We need a small cap to hide the axle screw in each wheel of a pool cleaner. It must stay on in use, yet a service hand should prise it off with a screwdriver and about 20 N, many times over.

The cap sits in the wheel's cover. Take the cover's seat as datum. A recess 28.6 mm across leads down to the seat, and a 25 mm hole goes on inward from there. The hole's back edge is 4.4 mm below the seat, with free space round it behind. The wheel's disc lies 6.3 mm below the seat. In the middle stands the screw's head, 9.5 mm across and level with the seat, on a 15 mm washer. Cover and disc turn together round the screw and washer, which stand still. Outside, the cap may stand up to 3 mm above the seat.

No load but water, sun and the odd knock. Yearly need: 80,000.

The cap snaps behind the hole's back edge, and the snap has to work both ways. I give it barbs that slope at 45 degrees behind, so a pull bends them in again.

Four arms, 0.8 mm thick and about 4.6 wide, reach 6.1 mm down and stop 0.2 mm short of the disc. Each barb stands 0.4 mm over the edge, 4.8 mm from the arm's root. The strain is 1.5 × 0.8 × 0.4 / 4.8² = 2 per cent, which polypropylene bears again and again. Bending one arm takes about 2.8 N, so four take 11 N; over a 45-degree slope with friction of 0.3 that becomes 21 N of pull.

The crown is 28 mm across, 1.6 mm thick in the middle, and stands 2 mm above the seat. Its underside clears the screw by about 0.45 mm. A notch in the rim, 3.5 mm wide, takes a 3 mm screwdriver. It runs 3 mm in from the rim, because a notch of 1.1 mm would end on the seat, 0.4 mm short of the hole, and the crown lies flat there, so the blade couldn't get under it. At 3 mm it leaves a gap of 1.4 mm inside the hole's edge, between two arms; the blade passes through and lifts the crown from below. The cap is injection moulded; two slides form the groove behind the barbs.

CAD program (build123d, mm):

```python
"""Hub cap. Its barbs slope at 45 degrees behind, so that it prises out with about 20 N.
Z points outward along the wheel's axis, and the cover's seat lies at z = 24.8."""

from build123d import *

PLAY = 0.2
DISC_Z = (15.5, 18.5)
HUB_CAP_R, HUB_CAP_Z, HUB_CAP_SEAT, HUB_CAP_HOLE = 14, 26.8, (23.2, 24.8), 12.5
HUB_CAP_CATCH, HUB_CAP_BARB, HUB_CAP_ARM, HUB_CAP_SLIT = 20.4, 0.4, 0.8, 14
UP = (Align.CENTER, Align.CENTER, Align.MIN)

skirt, tip, crown = HUB_CAP_HOLE - 0.1, DISC_Z[1] + PLAY, HUB_CAP_Z - 1.6
barb, root = HUB_CAP_HOLE + HUB_CAP_BARB, HUB_CAP_CATCH + 0.1
with BuildPart() as cap:
    with BuildSketch(Plane.XZ):
        Polygon((0, HUB_CAP_Z), (0, crown), (skirt - HUB_CAP_ARM - 0.1, crown), (skirt - HUB_CAP_ARM, tip), (skirt - 0.1, tip), (barb, root - barb + skirt - 0.2), (barb, root - barb + skirt),
                (skirt, root), (skirt, HUB_CAP_SEAT[1]), (HUB_CAP_R, HUB_CAP_SEAT[1]), (HUB_CAP_R, HUB_CAP_Z - 0.7), (HUB_CAP_R - 0.8, HUB_CAP_Z), align=None)
    revolve(axis=Axis.Z)
    # A notch to prise it out by: 3 deep, so that the blade passes the hole's edge and gets under the crown
    with Locations((0, -HUB_CAP_R, HUB_CAP_SEAT[1])):
        Box(3.5, 6, 3, align=UP, mode=Mode.SUBTRACT)
    # Slits leave four springy arms
    with BuildSketch(Plane.XY.offset(HUB_CAP_SEAT[1])):
        with PolarLocations(skirt, 4):
            Rectangle(8, HUB_CAP_SLIT)
    extrude(amount=tip - HUB_CAP_SEAT[1], taper=-2, mode=Mode.SUBTRACT)

result = cap.part
```
